Oily fingers turn this screw to set the jaw gap of locking pliers, and it must keep its setting under load. It runs in an M6 × 1 collar 6.8 mm long; measured forward from the collar's rear face, its tip pushes the round end of a 3 mm thick link, which it must hold anywhere from 8.3 to 27.3 mm, and four more turns inward are needed to preload thin work. The link pushes back with up to 6.5 kN along the axis, and the space ahead of the collar is 6.2 mm wide. Make 200,000 a year, fit for damp garages.

The furthest reach is 27.3 + 4 = 31.3 mm. A 33 mm shank leaves 1.7 mm between head and collar there. At the other end the tip still stands 1.5 mm out of the collar, so all 6.8 mm of thread stay engaged.

The M6 core of 17.9 mm² carries 6,500 / 17.9 = 360 MPa. With at most 24.5 mm free ahead of the collar, its elastic buckling load is about 22 kN. The lead angle of 3.4 degrees is below the friction angle, so load can't turn the screw.

I cold head it from 23MnB4 wire, roll the thread and knurl, then harden and nickel it. This wastes no metal on a head twice the shank's diameter. The head is 12 mm across and 4.8 mm high, with a diamond knurl for oily fingers and rounded rims. The tip is flat, so the link's end can swing on it, and has a 0.6 mm chamfer to start the thread.

The part in CadQuery (millimetres):

```python
"""Adjusting screw. Z = 0 is the head's underside, not the collar's rear face; the shank points forward, along -Z."""

import cadquery as cq

THREAD = 6
KNOB_D = 12
KNOB_H = 4.8
KNOB_R = 1
KNURL_COUNT, KNURL_DEPTH, KNURL_TWIST = 20, 0.4, 45
SCREW_L, SCREW_CHAMFER = 33, 0.6


def screw_blank():
    """The adjusting screw before it is knurled."""
    knob = cq.Workplane("XY").circle(KNOB_D / 2).extrude(KNOB_H).edges("%CIRCLE").fillet(KNOB_R)
    shank = cq.Workplane("XY").circle(THREAD / 2).extrude(-SCREW_L).faces("<Z").edges().chamfer(SCREW_CHAMFER)
    return knob.union(shank)


screw = screw_blank()
for hand in (1, -1):
    vees = (
        cq.Workplane("XY", origin=(0, 0, -0.1))
        .polarArray(KNOB_D / 2, 1, 360, KNURL_COUNT)
        .polygon(4, 2 * KNURL_DEPTH)
        .twistExtrude(KNOB_H + 0.2, hand * KNURL_TWIST, combine=False)
    )
    screw = screw.cut(vees)

result = screw
```
